This pinion passes a servo gearbox's torque to the ring gear that steers a driverless stacker's drive wheel.

Measured down from the shoulder of the gearbox shaft:

- the shaft is 16 mm in diameter and ends at 25.5 mm; its key is 5 mm wide, 20.5 mm long and stands 10 mm from the axis
- a 22 mm washer and an M5 screw in the shaft's end hold the pinion
- the ring gear's teeth span 4.5 to 27.5 mm; it has 123 teeth, module 2, 20° pressure angle, and its axis is 143 mm away
- a fixed bearing ring, 240 mm in diameter about the ring gear's axis, reaches down beside the pinion's upper end

Peak torque is 98 N m, in both directions. 400 are needed a year.

A centre distance of 143 mm with 123 teeth leaves 20 for the pinion: 40 mm pitch diameter, 44 mm over the tips. The tips pass the fixed bearing ring with about 1 mm to spare.

I make it 26 mm long, 0.5 mm more than the shaft's seat, so the end washer clamps the pinion against the shoulder and not the shaft. The teeth then share 21.5 mm with the ring gear.

At peak the key pushes with 98/0.008 = 12.2 kN on 20.5 x 2 mm of keyway wall, about 300 MPa. That and the tooth load call for 42CrMo4.

The blank is turned, broached and hobbed, the teeth are induction hardened, and then the bore is ground true to them. The keyway lies under a tooth, where the rim is thickest; even to the root circle 7.2 mm of steel remains.

The part in build123d (millimetres):

```python
"""Steering pinion."""

import math
from build123d import *

MODULE = 2
PINION_TEETH = 20
BACKLASH = 0.15
PINION_W = 26
STEER_SHAFT = 16
KEY = 5
KEY_FLOOR = STEER_SHAFT / 2 + 2.3  # DIN 6885
CUT = Mode.SUBTRACT


def sin(degrees):
    return math.sin(math.radians(degrees))


def cos(degrees):
    return math.cos(math.radians(degrees))


def tan(degrees):
    return math.tan(math.radians(degrees))


def outline(corners):
    """A face through the corners (x, y), each rounded if a radius follows."""
    points, edges, ends = [Vector(c[0], c[1]) for c in corners], [], []
    for k, corner in enumerate(corners):
        p, radius = points[k], corner[2] if len(corner) > 2 else 0
        before, after = (points[k - 1] - p).normalized(), (points[(k + 1) % len(points)] - p).normalized()
        half = before.get_angle(after) / 2
        reach = radius / tan(half)
        ends.append((p + before * reach, p + after * reach))
        if radius:
            edges.append(Edge.make_three_point_arc(ends[k][0], p + (before + after).normalized() * (radius / sin(half) - radius), ends[k][1]))
    edges += [Edge.make_line(ends[k - 1][1], ends[k][0]) for k in range(len(ends)) if (ends[k - 1][1] - ends[k][0]).length > 1e-6]
    face = Face(Wire.combine(edges)[0])
    return face if face.normal_at().Z > 0 else -face


def block(x, y, z, mode=Mode.ADD, r=0):
    """A block between the given pairs of coordinates; r rounds its upright edges."""
    extrude(Pos(0, 0, z[0]) * outline([(x[0], y[0], r), (x[1], y[0], r), (x[1], y[1], r), (x[0], y[1], r)]), z[1] - z[0], dir=(0, 0, 1), mode=mode)


def turned(profile, mode=Mode.ADD, at=Location()):
    """Revolves a profile of (diameter, z) about the z axis of at."""
    add(at * Solid.revolve(Plane.XZ * outline([(p[0] / 2, *p[1:]) for p in profile]), 360, Axis.Z), mode=mode)


def spur_outline(teeth):
    """Involute teeth at 20 degrees; the first is centred on +x."""
    pitch = MODULE * teeth / 2
    base, tip, root = pitch * cos(20), pitch + MODULE, pitch - 1.25 * MODULE

    def involute(r):
        return math.tan(angle := math.acos(min(base / r, 1))) - angle

    def point(r, k, side):
        angle = 2 * math.pi * k / teeth + side * ((math.pi * MODULE / 2 - BACKLASH) / (2 * pitch) + involute(pitch) - involute(r))
        return Vector(r * math.cos(angle), r * math.sin(angle))

    start, edges = max(base, root), []
    radii = [start + (tip - start) * n / 4 for n in range(5)]
    for k in range(teeth):
        edges += [Edge.make_spline([point(r, k, side) for r in radii]) for side in (-1, 1)]
        edges += [Edge.make_line(point(tip, k, -1), point(tip, k, 1)), Edge.make_line(point(root, k, 1), point(root, k + 1, -1))]
        edges += [Edge.make_line(point(root, k, side), point(base, k, side)) for side in (-1, 1) if root < base]
    return Face(Wire.combine(edges)[0])


with BuildPart() as pinion:
    extrude(spur_outline(PINION_TEETH), PINION_W, dir=(0, 0, 1))
    turned([(0, 0), (STEER_SHAFT + 1, 0), (STEER_SHAFT, 0.5), (STEER_SHAFT, PINION_W - 0.5), (STEER_SHAFT + 1, PINION_W), (0, PINION_W)], CUT)
    block((0, KEY_FLOOR), (-KEY / 2, KEY / 2), (0, PINION_W), CUT)

result = pinion.part
```
